- Truck end of a cart's drawbar: it links the drawbar to the hitch pin.
- Datum: the pin's axis; y rearward.
- Bearing: spherical, outer ring 35 mm across and 12 mm wide, held without play and centred on the pin.
- Drawbar: flat flange, two vertical M10 bolts 40 mm apart.
- Hitch jaw: lugs above and below, 21.5 mm apart. Each is 96 mm wide at y −30 and tapers to 40 mm at y 38; its flat ends at y 25. The flange and its bolts must clear them.
- A seat between the lugs has a pocket of 25.5 mm radius. Its horns end the swing at 70 degrees each way, with faces 13 mm from the pin's axis.
- It also tilts about 12 degrees when it points straight back.
- Loads: 440 N pull; 540 N down at the bolts, with the lower lug as support.
- 300 a year, indoors.

A foot on the drawbar loads this part more than towing does. The lower lug supports it up to y 25, so 540 N at the bolts, 31 mm further out, gives 16.7 N m. A neck 26 mm wide and 9.53 mm thick has 394 mm³, hence about 43 MPa, well within S235.

The part is flat, so it is laser cut. Only the bearing's seat is drilled and milled, to 34.96 mm for a press fit, and plating leaves it bare.

The eye's radius is 25 mm, so it drops into the seat's pocket with 0.5 mm of play and lines the bearing up under the pin. That leaves 7.5 mm of steel round the bearing. The 26 mm neck meets the horns at 70 degrees.

The head, 72 x 32 mm, starts at y 40, just beyond the lugs' tips. At full swing its inner corner still clears their edges by about 6 mm. Partway, near 26 degrees, the lugs' tip corners, rounded to 8 mm, reach 41.4 mm from the pin's axis and overlap the head's edge by 1.4 mm in plan. The head passes between the lugs, but a drawbar flange flush with that edge could touch them when it tilts, so the flange must start at y 45. The bolts sit at y 56 in 11 mm holes.

CAD program (build123d, mm):

```python
"""Coupler. The robot's end of the drawbar, with a spherical bearing in its eye; the drawbar takes two M10."""

from build123d import *

T00 = 9.53
SIDES = (1, -1)  # left, right
RACE_D = 35
RACE_SEAT = RACE_D - 0.04  # 35 P7
COUPLER_R = 25
COUPLER_NECK = 26
COUPLER_HEAD = (72, 32)
COUPLER_L = 56
DRAWBAR_HOLES = 40
CLEAR = {3: 3.4, 4: 4.5, 5: 5.5, 6: 6.6, 8: 9, 10: 11}
CUT = Mode.SUBTRACT


def grid(dx, dy, x=0, y=0):
    """The corners of a hole pattern; a pitch of 0 gives one row."""
    return sorted({(x + i * dx / 2, y + j * dy / 2) for i in SIDES for j in SIDES})


with BuildPart() as coupler:
    with BuildSketch() as plan:
        Circle(COUPLER_R)
        Rectangle(COUPLER_NECK, COUPLER_L, align=(Align.CENTER, Align.MIN))
        with Locations((0, COUPLER_L)):
            RectangleRounded(*COUPLER_HEAD, 8)
        fillet([v for v in plan.vertices() if abs(abs(v.X) - COUPLER_NECK / 2) < 0.01], 4)
        Circle(RACE_SEAT / 2, mode=CUT)
        with Locations(*grid(DRAWBAR_HOLES, 0, 0, COUPLER_L)):
            Circle(CLEAR[10] / 2, mode=CUT)
    extrude(amount=T00 / 2, both=True)

result = coupler.part
```
